A 45 mm pin joins two rocking guide bars to a grapple's finger, and something must keep it from working out or turning. The pin stands 15 mm out of the finger's rear plate. On one side it has a 6.5 mm wide slot, from 0.25 mm inside the plate's face to 6.25 mm outside it, whose flat floor lies 14.75 mm from the pin's axis. The plate offers two M10 threads, 50 mm apart, on a line 27.5 mm from that axis and parallel to the slot's floor. The seats in the plates take most of the turning drag, so the loads here are small but reverse with each grip. Mud and rain reach the place, and a fitter must get the pin free with a spanner. The yearly number is 150.

A flat bar that slides into the pin's slot does both jobs: its faces hold the pin lengthwise, and its long edge against the slot's floor stops it turning.

It measures 25 × 80 × 6 mm, the form of DIN 15058, so a standard holder fits as a spare. The 6 mm thickness leaves 0.5 mm in the slot, 0.25 mm at each face, and the edge lies 15 mm from the axis, 0.25 mm off the floor. It reaches about 7 mm into the pin.

Two 11 mm holes, 50 mm apart, take the M10 bolts, with 15 mm from each hole's centre to the end. S355 plate is laser cut, tumbled to take off the edges, and zinc plated against rain. With two bolts out, the holder slides clear of the pin.

The model, in CadQuery:

```python
"""Axle holder."""

import cadquery as cq

CLEARANCE = {6: 6.6, 8: 9, 10: 11, 12: 13.5, 16: 17.5}
HOLDER = (25, 80, 6)
HOLDER_HOLES = 50
HOLDER_EDGE = 15

HOLDER_SCREWS = [(-HOLDER_EDGE - HOLDER[0] / 2, side * HOLDER_HOLES / 2) for side in (-1, 1)]

result = (
    cq.Workplane("XY")
    .center(HOLDER_SCREWS[0][0], 0)
    .rect(*HOLDER[:2])
    .extrude(HOLDER[2])
    .edges("|Z")
    .fillet(3)
    .cut(
        cq.Workplane("XY")
        .pushPoints(HOLDER_SCREWS)
        .circle(CLEARANCE[10] / 2)
        .extrude(HOLDER[2])
    )
)
```
